Manifold on a power unit's lid; 400 a year. Datum: front M8 fixing thread in the lid; X right, Y rearward, H up.

- Second M8 thread at Y 68.
- Upward 1/4 inch ports, faces at H 57: pressure in (14, 52), pressure outlet (14, -26), return (-18, -26), cooler circuit in (-18, 4) and out (-18, 52), kept separate.
- Return continues down through a 19.2 mm lid hole into a 3/8 inch pipe; no drips may enter there.
- Valve block against the left face, X -38: pressure Y 80, H 40; return Y 96, H 42; M6 screws at Y 67, H 40 and Y 108, H 50.
- Gauge, 1/4 inch, left face: Y -11, H 40.
- Relief cartridge, size 8, 3/4-16 UNF, between pressure and the valve block's return; a test port. Places free.
- A shroud stands at Y 119.
- 12 L/min, up to 95 bar; warm oil.

Drilled bright bar replaces a cluster of tees and pipes. S235 carries 95 bar easily, and at this volume drilling from five sides needs no casting pattern. The block is 72 × 157 × 57 mm and ends 4 mm short of the shroud.

Two lengthwise galleries do most of the work. The pressure one, at X 14 and H 37, joins inlet, outlet, gauge, valve and test port. The cooler's lies low on the other side, at X -18 and H 11. Both are drilled from the rear and plugged. The M8 screws pass between them, with 3.6 mm of steel left to the pressure gallery.

The relief cartridge stands at the rear, where its outlet lines up with the valve block's return. Pressure reaches its nose by a cross drilling at H 25.

Return oil falls straight through. An O-ring recess underneath seals round the lid hole. Blackening protects the steel.

The part in build123d (millimetres):

```python
"""Port block. Axes run as the brief's X, Y and H, but its datum, the front M8 thread, is at (2, -174, 0) here."""

import math
from collections import namedtuple
from build123d import *

Thread = namedtuple("Thread", "d pitch core")
Cut = namedtuple("Cut", "tool at way d depth pitch", defaults=[0])  # drill, flat, ream, bore, lead or tap
M6 = Thread(6, 1, 5)
UNF34 = Thread(19.05, 1.588, 17.5)
G18, G14 = Thread(9.728, 0.907, 8.8), Thread(13.157, 1.337, 11.8)  # ISO 7 and ISO 228 pipe threads
G38 = Thread(16.662, 1.337, 15)
M8_CLEAR = 9
UP = (0, 0, 1)
DOWN = (0, 0, -1)
RIGHT = (1, 0, 0)
BACK = (0, 1, 0)
FRONT = (0, -1, 0)
LOW = (Align.CENTER, Align.CENTER, Align.MIN)
FACE_Y = -77
PORT_Z = 45
PORT_DEPTH = 11
PASSAGE = 7
POINT = 1 / (2 * math.tan(math.radians(59)))  # height of a drill's point, in diameters
RETURN_ENGAGE = 9
BLOCK_W = 72
BLOCK_H = 57
BLOCK_CHAMFER = 1
COLUMN = 16
BLOCK_FRONT, BLOCK_BACK, OUTLET_Y, GAUGE_Y, LEAK_IN_Y, FEED_Y = -216, -59, -200, -185, -170, -94
PRESSURE_ROW = FACE_Y - PORT_Z
SIDE_PORT_H, GALLERY_H, LOW_H, LEAK_H = 40, 37, 14, 11
RELIEF_X = -13
RELIEF_Y = -78
RELIEF_IN_H = 25
RELIEF_OUT_H = 42
BLOCK_SCREWS, BLOCK_SCREW_SINK, BLOCK_RING_H = [(2, -174), (2, -106)], 8.5, 1.55
FACE_PORTS, SUB_SCREWS = {"P": (FEED_Y, SIDE_PORT_H), "T": (RELIEF_Y, RELIEF_OUT_H)}, [(-107, 40), (-66, 50)]  # y and height, between the blocks


def tapped(at, way, thread, depth, drilled):
    return [Cut("drill", at, way, thread.core, drilled), Cut("tap", at, way, thread.d, depth, thread.pitch)]


def reamed(at, way, d, depth):
    return [Cut("drill", at, way, round(d - 0.2, 1), depth + 1), Cut("ream", at, way, d, depth)]


def lead_mouth(cut):
    return cut.d + 2 * cut.depth * math.tan(math.radians(30))


def drillings(cuts):
    """The metal that a list of holes takes away."""
    holes = [Solid.make_cone(lead_mouth(c) / 2, c.d / 2, c.depth, Plane(c.at, z_dir=c.way)) if c.tool == "lead"
             else Solid.make_cylinder(c.d / 2, c.depth, Plane(c.at, z_dir=c.way)) for c in cuts]
    return holes + [Solid.make_cone(c.d / 2, 0, c.d * POINT, Plane(c.at, z_dir=c.way).offset(c.depth)) for c in cuts if c.tool == "drill"]


RELIEF_AT = (RELIEF_X, RELIEF_Y, BLOCK_H)
BLOCK_CUTS = [  # 1/8, 1/4 and 3/8 pipe threads
    *tapped((-COLUMN, OUTLET_Y, BLOCK_H), DOWN, G14, PORT_DEPTH, BLOCK_H - 10), *tapped((-COLUMN, OUTLET_Y, 0), UP, G38, RETURN_ENGAGE + 3, 15),  # return, straight through
    Cut("flat", (-COLUMN, OUTLET_Y, 0), UP, 24, BLOCK_RING_H),  # for the O-ring that seals its hole in the lid
    *[c for y, h in ((OUTLET_Y, LOW_H), (PRESSURE_ROW, GALLERY_H), (RELIEF_Y, RELIEF_IN_H))
      for c in tapped((COLUMN, y, BLOCK_H), DOWN, G14, PORT_DEPTH + 1, BLOCK_H - h)],  # pressure out, in, and the test port
    *tapped((COLUMN, BLOCK_BACK, GALLERY_H), FRONT, G14, 12.5, BLOCK_BACK - OUTLET_Y - 3),  # pressure gallery
    *tapped((COLUMN, BLOCK_FRONT, LOW_H), BACK, G14, 9.5, OUTLET_Y - BLOCK_FRONT),  # plugged drilling under the outlet
    *tapped((-BLOCK_W / 2, GAUGE_Y, SIDE_PORT_H), RIGHT, G14, PORT_DEPTH, 14), Cut("drill", (-BLOCK_W / 2, GAUGE_Y, SIDE_PORT_H), RIGHT, 5, BLOCK_W / 2 + COLUMN),
    Cut("drill", (-BLOCK_W / 2, *FACE_PORTS["P"]), RIGHT, PASSAGE, BLOCK_W / 2 + COLUMN),  # to the valve block
    Cut("flat", RELIEF_AT, DOWN, UNF34.core, 19), Cut("tap", RELIEF_AT, DOWN, UNF34.d, 15.5, UNF34.pitch), Cut("lead", RELIEF_AT, DOWN, UNF34.d, 1.5),
    *reamed(RELIEF_AT, DOWN, 12.7, BLOCK_H - RELIEF_IN_H - 1),  # two-way cartridge cavity, SAE size 8
    *tapped((-BLOCK_W / 2, RELIEF_Y, RELIEF_IN_H), RIGHT, G18, 10, 12), Cut("drill", (-BLOCK_W / 2, RELIEF_Y, RELIEF_IN_H), RIGHT, PASSAGE, BLOCK_W / 2 + COLUMN),  # pressure to its nose
    Cut("drill", (-BLOCK_W / 2, *FACE_PORTS["T"]), RIGHT, PASSAGE, BLOCK_W / 2 + RELIEF_X),  # from its side to the valve block's return
    *[c for y in (LEAK_IN_Y, PRESSURE_ROW) for c in tapped((-COLUMN, y, BLOCK_H), DOWN, G14, PORT_DEPTH, BLOCK_H - LEAK_H)],  # cooler circuit in, out
    *tapped((-COLUMN, BLOCK_BACK, LEAK_H), FRONT, G14, 12.5, BLOCK_BACK - LEAK_IN_Y - 3),  # cooler circuit's gallery
    *[c for at in SUB_SCREWS for c in tapped((-BLOCK_W / 2, *at), RIGHT, M6, 11, 13)],
    *[c for at in BLOCK_SCREWS for c in (Cut("drill", (*at, 0), UP, M8_CLEAR, BLOCK_H - BLOCK_SCREW_SINK + 1), Cut("flat", (*at, BLOCK_H), DOWN, 14, BLOCK_SCREW_SINK))]]

with BuildPart() as block:
    with Locations((0, (BLOCK_FRONT + BLOCK_BACK) / 2)):
        Box(BLOCK_W, BLOCK_BACK - BLOCK_FRONT, BLOCK_H, align=LOW)
    chamfer(block.edges().group_by(Axis.Z)[-1], BLOCK_CHAMFER)
    add(drillings(BLOCK_CUTS), mode=Mode.SUBTRACT)

result = block.part
```
